The hot end of a vapour source stands off its cool steel hub on four equal posts. Design the post.

- Datum: the hub's underside. The hub is 13 mm thick, with 3.1 mm through holes on a 46 mm circle. Two M2 set screws per post press inward from the rim, 5.5 and 9.5 mm above the datum.
- A tantalum base plate, also with 3.1 mm holes, lies from 66.2 to 72.2 mm. Another plate rests flat on top of it.
- Worst case: a 30 N sideways knock at the mouth plus 15 N of weight. Per post that makes 11.3 N sideways, with both ends held upright, and 240 N along its length.
- The post must not pull out of the hub, and must come free for a heater change.
- Pass as little heat as possible; the base runs at several hundred degrees.
- Ultra-high vacuum.
- 160 a year.

A post must be stiff and strong when hot, yet thin enough to hold back heat. Molybdenum keeps its strength at the base's temperature and gives off almost nothing in vacuum. It conducts well, so the section has to stay small.

I use 3 mm ground rod. Across the 53.2 mm gap the side load bends it to 113 MPa (11.3 N × 26.6 mm / 2.65 mm³), and the pull adds 34 MPa, far below yield. At 2 mm the bending alone would be about 380 MPa. At 4 mm the post would pass 1.8 times the heat. As drawn, one post passes 1.6 W per 100 K (120 W/mK × 7.07 mm² / 53.2 mm).

A groove 2.1 mm wide, turned down to 2.2 mm, takes the rear set screw. The screw then locks the post by shape, not only by grip. There the pull makes 63 MPa and bending up to 145 MPa more (300 N mm × 6.55/13 / 1.05 mm³), still below yield.

The length of 72.2 mm ends flush with the base, where the post is brazed, so the next plate lies flat.

CAD program (OpenSCAD, mm):

```openscad
// Post.

$fn = 96;

FLOOR = 1.2;
POST_D = 3;
POST_SCREWS = [5.5, 9.5];
POST_GROOVE_D = 2.2;
POST_GROOVE_W = 2.1;  // the rear set screw stands in it
BASE_Z = 65;
BASE_T = 6;
CAGE_Z = BASE_Z + BASE_T;
POST_L = CAGE_Z + FLOOR;

module tube(d, bore, length) {
    linear_extrude(height = length)
        difference() {
            circle(d = d);
            if (bore > 0)
                circle(d = bore);
        }
}

module post() {
    difference() {
        cylinder(d = POST_D, h = POST_L);
        translate([0, 0, POST_SCREWS[0] - POST_GROOVE_W / 2])
            tube(POST_D + 1, POST_GROOVE_D, POST_GROOVE_W);
    }
}

post();
```
